- Guides the water of two pumps, one running at a time, to outlets at opposite ends. 100 l/min at 3,000 rpm, anticlockwise from above.
- Datum: midway between the shafts, z = 0 at the lower ends of four ribs in the surrounding cap, which hold the part down.
- Impellers: 42 mm across, at y = ±30, z = -2.2 to 29. They enter from below. The pump at y = -30 blows to +x.
- Cap inside: half axes 88.2 x 68.4 mm at z = 0 and 82.5 x 63.5 at z = 31, where a flat lid closes it. Its ribs, 1.2 mm thick, stand 40° to either side of the x axis at both ends and reach in to 73 mm from the centre. Its two outlet windows, at +x and -x, are 36 mm wide and run from z = 0 up to the lid.
- Lid bosses end at z = 22, at (58, 29), (43, 44) and opposite.
- Outlet flaps: 2 mm thick, 33.2 mm wide, 28.6 mm long below their 3 mm pivots at x = ±75.5, z = 29; they hang 10° outward.
- Steering shafts: 7.4 mm, at x = ±52, y = 0.
- A 1.2 kg pod hangs at (±66.5, ±36), z = -17.
- Shaded pool water. 30,000 a year.

Both volutes stand on one floor, so a single ABS moulding sets both pumps, both outlets and the pod in line. ABS is enough in the shade of the cap.

The floor is 2.5 mm thick and bears up against the cap's ribs. The walls, 2.4 mm thick at the foot and 1.7 mm at the top, end 0.1 mm under the lid, which closes the channels. Round each impeller the gap to the wall grows from about 3.6 to 7.8 and 9.3 mm in the direction of rotation, then opens into a duct 34 mm wide. The inlet holes are 44 mm, so the impellers pass with 1 mm to spare.

Four columns rise to the lid's bosses. They are open from below to within 2 mm of their tops, so short screws reach the lid. Four posts go down to the pod and carry 3 N each. At each outlet a sloping rim seats the flap, and its pivots drop into slots open at the top. Walls and columns point up and posts point down, so two mould halves form it all.

The model, in FreeCAD:

```python
"""Pump casing. Two volutes on one floor, each leading to a window of the cap. The brief's z = 0, the floor's top, lies at z = 109 here"""

import math
import FreeCAD as App
import Part
from FreeCAD import Vector

DRAFT = 0.6  # on ribs, bosses and bores
SMALL_HEAD = 5.5
SMALL_HOLE = 3.4
LARGE_PILOT = 2.8
LARGE_BOSS = 7.2
CAP_FOOT, CAP_FOOT_Z, CAP_TOP, CAP_TOP_Z = (92.5, 72.5), 99, (85, 66), 140
CAP_WALL = 2.5
PUMP_Y = 30
CASING_Z, CASING_T, CASING_WALL, PUMP_INLET = 109, 2.5, 2.4, 44
DUCT = 34
VOLUTE = [(100, -18.2), (100, 18.2), (54, 18.2, 15), (20.5, -14.2, 2.5), (10.5, -4.2, 27), (-30, -4.2, 27), (-30, -61.5, 27), (20, -61.5, 45), (62, -18.2, 15)]
COLUMNS, COLUMN_Z = [(58, 29), (43, 44)], 129
FLAP_HINGE = (75.5, 138)
FLAP_LEAN = 10
FLAP_T = 2
FLAP_PIVOT = 3
VANE_X = 52
VANE_SHAFT = 7.4
BEARING_Z = 104
POD_TOP = 89
POD_LID_T = 3
POD_LUG = (66.5, 36)


def slope(degrees):
    return math.tan(math.radians(degrees))


def four(x, y):
    return [(x, y), (-x, y), (-x, -y), (x, -y)]


def twice(*shapes):
    """The shapes, and the same half a turn further."""
    return [*shapes, *(shape.rotated(Vector(0, 0, 0), Vector(0, 0, 1), 180) for shape in shapes)]


def between(x0, x1, y0, y1):
    return [(x1, y1), (x0, y1), (x0, y0), (x1, y0)]


def outline(corners, z=0, grow=0):
    """A closed outline, anticlockwise through corners (x, y) or (x, y, radius), moved outward by grow."""
    points, ends = [complex(*c[:2]) for c in corners], []
    for k, corner in enumerate(corners):
        into, out = (way / abs(way) for way in (points[k] - points[k - 1], points[(k + 1) % len(points)] - points[k]))
        bend = out / into
        half = math.atan2(bend.imag, bend.real) / 2
        middle, side = (into + out) / abs(into + out), math.copysign(1, half)
        tip = points[k] - 1j * middle * grow / math.cos(half)
        radius = corner[2] if len(corner) > 2 else 0
        radius = radius and max(radius + side * grow, 0.3)
        back = radius * abs(math.tan(half))
        crest = tip + 1j * middle * side * radius * (1 / math.cos(half) - 1)
        ends.append([Vector(p.real, p.imag, z) for p in (tip - into * back, crest, tip + out * back)])
    edges = []
    for before, (start, crest, end) in zip(ends[-1:] + ends, ends):
        edges.append(Part.LineSegment(before[2], start).toShape())
        if (end - start).Length > 1e-6:
            edges.append(Part.Arc(start, crest, end).toShape())
    return Part.Wire(edges)


def slab(corners, z0, z1, draft=1, grow=0):
    """An outline at z0, drawn to z1 with draft."""
    return Part.makeLoft([outline(corners, z0, grow), outline(corners, z1, grow - abs(z1 - z0) * slope(draft))], True, True)


def post(d, z0, z1, at=(0, 0), draft=DRAFT):
    """A boss or cored hole, d across at z0, drawn to z1 with draft."""
    height, base, way = abs(z1 - z0), Vector(*at, z0), Vector(0, 0, math.copysign(1, z1 - z0))
    if not draft:
        return Part.makeCylinder(d / 2, height, base, way)
    return Part.makeCone(d / 2, d / 2 - height * slope(draft), height, base, way)


def prism(points, way):
    """A flat outline of points in space, drawn along way."""
    return Part.Face(Part.makePolygon(points + points[:1])).extrude(way)


def gusset(profile, thick, z, draft=DRAFT):
    """A rib in the plane XZ with this profile, thick at height z and thinner above (with a negative draft, below)."""
    sides = []
    for side in (1, -1):
        points = [Vector(x, side * (thick / 2 - (h - z) * slope(draft)), h) for x, h in profile]
        sides.append(Part.makePolygon(points + points[:1]))
    return Part.makeLoft(sides, True, True)


def hood(radius, axle_z, y0, y1):
    """The room for a pivot pin, round above its axis and open downward."""
    lean = math.radians(1)
    flare = (radius + (axle_z + 5) * math.sin(lean)) / math.cos(lean)
    shoulder = (radius * math.cos(lean), axle_z + radius * math.sin(lean))
    left, right = ([Vector(side * u, y0 - 5, z) for u, z in (shoulder, (flare, -5))] for side in (-1, 1))
    arc = Part.Arc(left[0], Vector(0, y0 - 5, axle_z + radius), right[0]).toShape()
    arch = Part.Wire([arc, *Part.makePolygon([*right, *left[::-1]]).Edges])
    ends = slab(between(-60, 60, y0, y1), -4, 100, grow=(axle_z + 4) * slope(1))
    return Part.Face(arch).extrude(Vector(0, y1 - y0 + 10, 0)).common(ends)


def oval_cone(low, z0, high, z1):
    return Part.makeLoft([Part.Wire([Part.Ellipse(Vector(0, 0, z), *axes).toShape()]) for axes, z in ((low, z0), (high, z1))], True, True)


POD_LID_TOP = POD_TOP + POD_LID_T


def cap_axes(z, inset=0):
    share = (z - CAP_FOOT_Z) / (CAP_TOP_Z - CAP_FOOT_Z)
    return tuple(foot + (top - foot) * share - inset for foot, top in zip(CAP_FOOT, CAP_TOP))


def cap_cone(inset, z0, z1):
    return oval_cone(cap_axes(z0, inset), z0, cap_axes(z1, inset), z1)


COLUMN_SPOTS = COLUMNS + [(-x, -y) for x, y in COLUMNS]
COLUMN_TOP = COLUMN_Z + 2
PUMPS = [(0, -PUMP_Y), (0, PUMP_Y)]
FLAP = App.Placement(Vector(FLAP_HINGE[0], 0, FLAP_HINGE[1]), App.Rotation(Vector(0, 1, 0), -FLAP_LEAN))

floor, top = CASING_Z - CASING_T, CAP_TOP_Z - 0.1
volute = slab(VOLUTE, CASING_Z - 1, top, DRAFT, grow=CASING_WALL / 2)
volute = volute.cut(slab(VOLUTE, CASING_Z - 1, top, -DRAFT, grow=-CASING_WALL / 2))
# the rim on which the outlet flap rests
face = [FLAP.multVec(Vector(-FLAP_T / 2, 0, z)) for z in (-30.3, -3)]
jamb = [(face[0].x, face[0].z), (face[1].x, face[1].z), (face[1].x - 2, face[1].z), (face[1].x - 2.5, face[0].z)]
rim = [gusset(jamb, 2.6, CASING_Z).translated(Vector(0, side * DUCT / 2, 0)) for side in (1, -1)]
sill = FLAP.multVec(Vector(-FLAP_T / 2, 0, -26.5))
rim.append(prism([Vector(x, -DUCT / 2, z) for x, z in [jamb[0], (sill.x, sill.z), (sill.x - 1.2, sill.z), (sill.x - 5, face[0].z)]], Vector(0, DUCT, 0)))
volute = volute.multiFuse(rim).removeSplitter()
x, z = FLAP_HINGE
pivot_room = hood(FLAP_PIVOT / 2 + 0.15, 4.85, -30, 30)
volute = volute.cut(pivot_room.rotated(Vector(0, 0, 0), Vector(1, 0, 0), 180).translated(Vector(x, 0, z + 5)))
volute = volute.common(cap_cone(CAP_WALL + 0.5, floor, CAP_TOP_Z)).removeSplitter()

casing = oval_cone(cap_axes(CASING_Z, CAP_WALL + 0.25), floor, cap_axes(CASING_Z, CAP_WALL + 0.3), CASING_Z)
casing = casing.multiFuse(twice(volute)).removeSplitter()
bosses = [post(SMALL_HEAD + 5.4, CASING_Z - 1, COLUMN_TOP, at, 1) for at in COLUMN_SPOTS]
bosses += [post(LARGE_BOSS + 0.3, CASING_Z - 1, POD_LID_TOP, at) for at in four(*POD_LUG)]
bosses += twice(post(VANE_SHAFT + 4, CASING_Z - 1, BEARING_Z, (VANE_X, 0)))
casing = casing.multiFuse(bosses).removeSplitter()
holes = [post(SMALL_HEAD + 1.5, floor, COLUMN_Z, at, 1) for at in COLUMN_SPOTS]
holes += [post(SMALL_HOLE, COLUMN_Z - 1, COLUMN_TOP, at, 0) for at in COLUMN_SPOTS]
holes += [post(LARGE_PILOT, POD_LID_TOP, floor, at) for at in four(*POD_LUG)]
holes += twice(post(VANE_SHAFT + 0.3, BEARING_Z, CASING_Z, (VANE_X, 0), -DRAFT))
holes += [post(PUMP_INLET + 0.4, floor, CASING_Z, at, 4) for at in PUMPS]
casing = casing.cut(holes).removeSplitter()

result = casing
Part.show(result)
```
